Design the link between a robot's shoulder and elbow: parallel axes, 580 mm apart. The datum plane holds both reducers' output faces; the link lies outboard.

- Shoulder output: 130 mm across, twelve M10 on 104 mm. Elbow output: 94 mm, twelve M8 on 72 mm. Both are open to their grease in the middle, where the link seals and refills them.
- Peaks: 1,500 N m bending, 1,150 N m twisting.
- Shoulder stop, 32 kN: flanks 5 mm ahead of and 50 mm behind the line of axes, meeting pads centred 113 mm from the shoulder, 6 to 26 mm inboard.
- Elbow pad seats: 30 × 36 mm, facing forward 8 mm ahead of the line, 115 mm below the elbow, 8 to 44 mm inboard, 23 kN; and 15 × 21 mm, facing rearward and 22° upward, 78 mm from the elbow, 9° behind the line, 5 to 26 mm inboard. The lug of this second seat runs between the elbow reducer's screw heads, 132 mm across, and the elbow housing's skirt, 175 mm inside and 186 mm outside, which ends 6 mm inboard.
- 6 mm zeroing pins: 12 mm behind and 107 mm above the shoulder; 66 mm ahead of and above the elbow.
- Outboard: two conduit clamps.

Yearly need: 1,000.

Both reducers sit on one side, so the link is twisted as well as bent. A closed box handles that best. I cast it in ductile iron, which is stiff and takes the stop blows without cracking.

The box is 62 mm deep with walls near 8 mm, and about 96 mm wide at its narrowest. Twisting gives 1,150,000 / (2 × 4,750 × 7.2) = 17 MPa there, and bending 1,500,000 / 54,000 = 28 MPa. A blow on the shoulder stop bends it harder, by up to 32,000 × 113 = 3,600,000 N mm, or 67 MPa; even soft ductile iron yields only at about 250 MPa.

A sand core forms the inside. It rests in the two hub openings, which also let the hub screws in, and in one 36 mm hole between them. A long window would open the box and lose its stiffness in twist. Three ribs 12 mm thick stand on the inboard wall, and the last backs the forward-facing elbow pad.

Both hub seats are milled in one plane. The screws clamp 16 mm of iron: twelve M10 at 45 kN hold 12 × 45 × 0.15 × 0.052 = 4.2 kN m by friction. The stop lugs are cast on, and both pad seats are milled. The lug of the rearward-facing pad reaches from 68.5 to 85 mm from the elbow's axis, which leaves 2.5 mm to the screw heads and 2.5 mm to the skirt. If it ended at 82.5 mm, it would back only 12.5 of the pad's 15 mm.

CAD program (CadQuery, mm):

```python
"""Upper arm. x runs rearward, y outboard and z from shoulder to elbow.
The origin lies on the shoulder's axis, and the datum plane of both output faces is y = 108."""

import math
import cadquery as cq

X, Y, Z = cq.Vector(1, 0, 0), cq.Vector(0, 1, 0), cq.Vector(0, 0, 1)
PITCH = {3: 0.5, 4: 0.7, 5: 0.8, 6: 1, 8: 1.25, 10: 1.5, 12: 1.75, 14: 1, 23: 1, 32: 1.5}
CLEAR = {3: 3.4, 4: 4.5, 5: 5.5, 6: 6.6, 8: 9, 10: 11}
POINT = 140  # angle of a drill's point
LEAD_IN = 0.5
DRAFT = 1.5
STOCK = 3  # on cast faces that are machined
CORD, CORD_ROOM = 2, 1.5  # of every O-ring, free and squeezed
CAP_EDGE = 5.5  # from the screws of a round lid to its rim


def polar(radius, angle):
    return radius * math.cos(math.radians(angle)), radius * math.sin(math.radians(angle))


def spaced(count, first=0):
    return [first + 360 * k / count for k in range(count)]


def ring(centre, across, angles):
    """Points on a bolt circle round y. Angles run from X to Z."""
    return [centre + X * a + Z * b for a, b in (polar(across / 2, angle) for angle in angles)]


def facing(at, out, x=None):
    return cq.Plane(at, x or (Y if abs(out.x) > 0.5 else X), out)


class Holes:
    """Like holes: their mouths, the way out of them, diameter and depth."""

    def __init__(self, at, out, d, depth, kind="drill", blind=False):
        self.at = at
        self.out = out
        self.d = d
        self.depth = depth
        self.kind = kind  # or tap, ream, flat
        self.blind = blind

    @property
    def core(self):
        return {"tap": round((self.d - PITCH.get(self.d, 0)) * 20) / 20, "ream": self.d - 0.2}.get(self.kind, self.d)

    @property
    def drilled(self):
        return self.depth + {"tap": 3 * PITCH.get(self.d, 0), "ream": 1}.get(self.kind, 0) * self.blind

    @property
    def floors(self):
        return [p - self.out * self.depth for p in self.at]


class Pad:
    """A stop pad of polyurethane. It gives half its thickness."""

    def __init__(self, wide, high, thick, shore):
        self.wide = wide
        self.high = high
        self.thick = thick
        self.shore = shore


ARM_LENGTH = 580
PADS = {"Fold pad": Pad(30, 36, 18, 50), "Stretch pad": Pad(15, 21, 36, 55)}
SADDLES = {"Arm saddle": (30.5, 59)}  # bundle or conduit, screw spacing
SADDLE_WIDE = 12
STOP_BLOCK, STOP_BLOCK_FACE = ((22, 114, 55, 44), (22, 111, 51, 34)), 82  # on the upper arm: x, z, width, height at its root and face
HUB_SEAT = 108
HUB_CIRCLES = (104, 72)
FACE_RINGS = {"Hub": 40}  # bore of the O-rings that lie between two faces
ARM_NEAR, ARM_PARTING, ARM_FAR, ARM_PAD, ARM_WALL, ARM_EDGE = 105, 136, 167, 170, 8, 10
ARM_HUBS = ((0, 82), (ARM_LENGTH, 75))  # z, radius
ARM_OUTLINE = [(0, *ARM_HUBS[0]), (7, 40, 82), (0, *ARM_HUBS[1]), (-79, 468, -60), (-1013, 345, -1000), (-102, 104, -60)]
HUB_FLOOR, HUB_OPENINGS, HUB_CAPS = 126, (124, 104), (146, 128)
ARM_WINDOW = 36
ARM_COVER = 58
ARM_WINDOW_AT = (33, 295)
ARM_RIBS, ARM_RIB_TOP, ARM_RIB_THICK = (200, 390, 465), 134, 12  # the last one backs the fold stop
STOP_BLOCK_CORNERS = (5, 16)  # the larger one at the top, in front
ELBOW_STOP_R, ELBOW_LUG_ANGLE, ELBOW_LUG_FACE, LUG_FOOT = 75.5, 9, 82, 103.5
ELBOW_LUG_FLANKS = (68.5, 85)  # radii from the elbow's axis; the pad's far corners lie at 84.9
ELBOW_LUG = (2, ARM_LENGTH - 76.25, 32, 24.5, 3)  # as cast
FOLD_STOP_R, FOLD_SEAT, FOLD_BLOCK_FACE = 115, -8, 64  # the fold pad sits on a block outside the skirt
FOLD_BLOCK = [(-8, 453, 3), (16, 455, 5), (30, 478, 5), (-8, 480, 3)]  # as cast
STRETCH_TURN = ELBOW_LUG_ANGLE + math.degrees(math.atan(PADS["Stretch pad"].thick / 2 / ELBOW_STOP_R))
STRETCH_COS, STRETCH_SIN = polar(1, STRETCH_TURN)
STRETCH_OUT, STRETCH_DOWN = cq.Vector(STRETCH_COS, 0, STRETCH_SIN), cq.Vector(STRETCH_SIN, 0, -STRETCH_COS)
ELBOW_PADS = {  # seat's centre, way out of it
    "Fold pad": (cq.Vector(FOLD_SEAT, FOLD_BLOCK_FACE + PADS["Fold pad"].high / 2, ARM_LENGTH - FOLD_STOP_R), -X),
    "Stretch pad": (cq.Vector(0, ELBOW_LUG_FACE + PADS["Stretch pad"].high / 2, ARM_LENGTH)
                    + STRETCH_DOWN * ELBOW_STOP_R - STRETCH_OUT * (PADS["Stretch pad"].thick / 2), STRETCH_OUT)}
ELBOW_PAD_TAPS = [Holes([at], out, 4, 6, "tap", True) for at, out in ELBOW_PADS.values()]
ELBOW_ZERO_AT, EAR_ROOT = polar(94, 135), polar(66, 135)  # x, z from the elbow's axis, with the forearm square to the upper arm
EAR_FACES = (116, 140)
EAR_HOLE = Holes([cq.Vector(ELBOW_ZERO_AT[0], EAR_FACES[0], ARM_LENGTH + ELBOW_ZERO_AT[1])], -Y, 6, EAR_FACES[1] - EAR_FACES[0], "ream")
SHOULDER_HUB_SEATS = Holes(ring(Y * HUB_FLOOR, HUB_CIRCLES[0], spaced(12)), Y, 18, 2, "flat")
ELBOW_HUB_SEATS = Holes(ring(Y * HUB_FLOOR + Z * ARM_LENGTH, HUB_CIRCLES[1], spaced(12)), Y, 15, 2, "flat")
SHOULDER_HUB_HOLES = Holes(SHOULDER_HUB_SEATS.floors, Y, CLEAR[10], 20)
ELBOW_HUB_HOLES = Holes(ELBOW_HUB_SEATS.floors, Y, CLEAR[8], 20)
HUB_GREASE = Holes([cq.Vector(0, HUB_FLOOR, z) for z, _ in ARM_HUBS], Y, 8, 21, "tap")
CAP_TAPS = [Holes(ring(cq.Vector(0, ARM_PAD, z), d - 2 * CAP_EDGE, spaced(4, 45)), Y, 4, 7, "tap", True) for (z, _), d in zip(ARM_HUBS, HUB_CAPS)]
ARM_COVER_AT = cq.Vector(ARM_WINDOW_AT[0], ARM_PAD, ARM_WINDOW_AT[1])
ARM_COVER_TAPS = Holes(ring(ARM_COVER_AT, ARM_COVER - 2 * CAP_EDGE, spaced(4)), Y, 4, 7, "tap", True)
ARM_SADDLES_AT = ring(ARM_COVER_AT, 222, (270, 90))  # each on a pad of its own
ARM_SADDLE_TAPS = Holes([p for at in ARM_SADDLES_AT for p in ring(at, SADDLES["Arm saddle"][1], (0, 180))], Y, 4, ARM_PAD - ARM_FAR + ARM_WALL, "tap")
ARM_ZERO_HOLE = Holes([cq.Vector(12, STOP_BLOCK_FACE, 107.4)], -Y, 6, 12, "ream", True)  # in the stop block: a pin through a lug of the shoulder's housing enters it with the arm 4.8 degrees forward of upright


def spin(points, z):
    """Revolves an outline of (radius, y) round a hub's axis."""
    return cq.Workplane("XY", origin=(0, 0, z)).polyline(points).close().revolve(360, (0, 0, 0), (0, 1, 0))


def rod(x, z, d, start, end):
    """A cylinder along y."""
    return cq.Solid.makeCylinder(d / 2, end - start, cq.Vector(x, start, z), Y)


def boss(x, z, d, start, end, taper=2 * DRAFT):
    """A drafted round boss along y, d across at its end."""
    root = d / 2 + (end - start) * math.tan(math.radians(taper))
    return cq.Solid.makeCone(root, d / 2, end - start, cq.Vector(x, start, z), Y)


def drill(body, *groups):
    for holes in groups:
        r, core = holes.d / 2, holes.core / 2
        if holes.blind:
            tip = holes.drilled + core / math.tan(math.radians(POINT / 2))
            end = [(r, -holes.depth), (core, -holes.depth), (core, -holes.drilled), (0, -tip)]
        else:
            depth = holes.depth + LEAD_IN * (holes.kind != "flat")
            end = [(r, -depth), (0, -depth)]
        tool = cq.Workplane("XZ").polyline([(0, LEAD_IN), (r, LEAD_IN), *end]).close().revolve(360, (0, 0, 0), (0, 1, 0)).val()
        body = body.cut(cq.Workplane(obj=cq.Compound.makeCompound([tool.moved(cq.Location(facing(p, holes.out))) for p in holes.at])))
    return body


def hull(corners, y, inset=0):
    """The band drawn at y round circles (x, z, radius), listed anticlockwise; a negative radius is a hollow."""
    def rim(circle, angle):
        x, z, r = circle
        a, b = polar(r, angle)
        return x + a, z + b

    circles = [(x, z, r - inset) for x, z, r in corners]
    pairs = list(zip(circles, circles[1:] + circles[:1]))
    ways = [math.degrees(math.atan2(v - z, u - x) - math.acos((p - q) / math.hypot(u - x, v - z))) for (x, z, p), (u, v, q) in pairs]
    band = cq.Workplane("XZ", origin=(0, y, 0)).moveTo(*rim(circles[0], ways[-1]))
    for k, (here, there) in enumerate(pairs):
        sweep = (ways[k] - ways[k - 1]) % 360 - 360 * (here[2] < 0)
        band = band.threePointArc(rim(here, ways[k] - sweep / 2), rim(here, ways[k])).lineTo(*rim(there, ways[k]))
    return band.close()


def oblong(x, z, wide, high, radius):
    """The corners of a rounded rectangle."""
    return [(x + u * (wide / 2 - radius), z + v * (high / 2 - radius), radius) for u, v in ((-1, -1), (1, -1), (1, 1), (-1, 1))]


def drafted(corners, root, end, inset=0, taper=DRAFT):
    """A prism with draft from y = root to y = end; it has its size at the end and grows toward the root."""
    grow = abs(end - root) * math.tan(math.radians(taper))
    return cq.Solid.makeLoft([hull(corners, root, inset - grow).val(), hull(corners, end, inset).val()], True)


def from_parting(y):
    """What the draft takes off between the parting plane and y."""
    return abs(y - ARM_PARTING) * math.tan(math.radians(DRAFT))


def arm_skin():
    near, far = (drafted(ARM_OUTLINE, ARM_PARTING, y, inset=from_parting(y) - 1) for y in (ARM_NEAR, ARM_FAR))
    skin = cq.Workplane(obj=near).union(cq.Workplane(obj=far))
    skin = skin.edges("<Y or >Y").fillet(ARM_EDGE)
    for (z, _), d in zip(ARM_HUBS, HUB_CAPS):
        skin = skin.union(boss(0, z, d, ARM_FAR - 4, ARM_PAD + STOCK))
    skin = skin.union(boss(*ARM_WINDOW_AT, ARM_COVER, ARM_FAR - 4, ARM_PAD + STOCK))
    for at in ARM_SADDLES_AT:
        pad = oblong(at.x, at.z, SADDLES["Arm saddle"][1] + 11, SADDLE_WIDE + 4, 5)
        skin = skin.union(drafted(pad, ARM_FAR - 4, ARM_PAD + STOCK, taper=2 * DRAFT))
    small, large = STOP_BLOCK_CORNERS
    block = [hull(oblong(*size, small)[:3] + oblong(*size, large)[3:], y).val() for y, size in zip((ARM_NEAR + 1, STOP_BLOCK_FACE), STOP_BLOCK)]
    skin = skin.union(cq.Solid.makeLoft(block, True))
    skin = skin.edges("<Y").fillet(2)
    skin = skin.union(drafted(oblong(*ELBOW_LUG), ARM_NEAR + 1, ELBOW_LUG_FACE - STOCK))
    skin = skin.union(drafted(FOLD_BLOCK, ARM_NEAR + 4, FOLD_BLOCK_FACE))
    ear = [(x, ARM_LENGTH + z, r) for (x, z), r in ((EAR_ROOT, 14), (ELBOW_ZERO_AT, 8))]
    for y in EAR_FACES:
        skin = skin.union(drafted(ear, ARM_PARTING, y, inset=from_parting(y)))
    return skin


def arm_room():
    room = hull(ARM_OUTLINE, ARM_FAR - ARM_WALL, ARM_WALL - 1).extrude(ARM_FAR - ARM_NEAR - 2 * ARM_WALL)
    room = room.edges("<Y or >Y").fillet(5)
    for (z, r), d in zip(ARM_HUBS, HUB_OPENINGS):
        room = room.cut(boss(0, z, 2 * r, ARM_NEAR, HUB_FLOOR, 45))
        room = room.union(rod(0, z, d, ARM_PARTING, ARM_PAD + 2 * STOCK))
    for z in ARM_RIBS:
        room = room.cut(drafted(oblong(0, z, 200, ARM_RIB_THICK, 2), ARM_NEAR, ARM_RIB_TOP - 1))
    return room.union(rod(*ARM_WINDOW_AT, ARM_WINDOW, ARM_PARTING, ARM_PAD + 2 * STOCK))


ARM_SEATS = [(0, 130), (ARM_LENGTH, 94)]  # z, diameter
STOP_FACES = [(facing(cq.Vector(at.x, LUG_FOOT, at.z), out, Y.cross(out)), wide) for at, out, wide in (
    *((at, out, PADS[name].wide + 12) for name, (at, out) in ELBOW_PADS.items()),
    (cq.Vector(12, 0, ARM_LENGTH - FOLD_STOP_R + PADS["Fold pad"].wide / 2), Z, 54))]

arm = arm_skin().cut(arm_room())

# Takes the stock off the cast faces
arm = arm.cut(cq.Workplane("XY").box(200, 2 * STOCK, 2 * ARM_LENGTH, centered=(True, False, True)).translate((0, ARM_PAD, ARM_LENGTH / 2)))
inner, outer = ELBOW_LUG_FLANKS
arm = arm.cut(spin([(inner - 10, ELBOW_LUG_FACE - 2 * STOCK), (outer + 10, ELBOW_LUG_FACE - 2 * STOCK), (outer + 10, LUG_FOOT), (outer, LUG_FOOT),
                    (outer, ELBOW_LUG_FACE), (inner, ELBOW_LUG_FACE), (inner, LUG_FOOT), (inner - 10, LUG_FOOT)], ARM_LENGTH))
for plane, wide in STOP_FACES:
    arm = arm.cut(cq.Workplane(plane).center(0, -LUG_FOOT / 2).rect(wide, LUG_FOOT).extrude(10))

# Machined bores with their lead-in, and the seats of the O-rings
for z, d in ARM_SEATS:
    r = d / 2
    arm = arm.cut(spin([(0, HUB_SEAT), (r, HUB_SEAT), (r, ARM_NEAR + LEAD_IN), (r + LEAD_IN, ARM_NEAR), (0, ARM_NEAR)], z))
    arm = arm.cut(rod(0, z, FACE_RINGS["Hub"] + 2 * CORD, HUB_SEAT, HUB_SEAT + CORD_ROOM))

arm = drill(arm, SHOULDER_HUB_SEATS, ELBOW_HUB_SEATS, SHOULDER_HUB_HOLES, ELBOW_HUB_HOLES, HUB_GREASE, *CAP_TAPS, ARM_COVER_TAPS, ARM_SADDLE_TAPS,
            *ELBOW_PAD_TAPS, ARM_ZERO_HOLE, EAR_HOLE)

result = arm
```
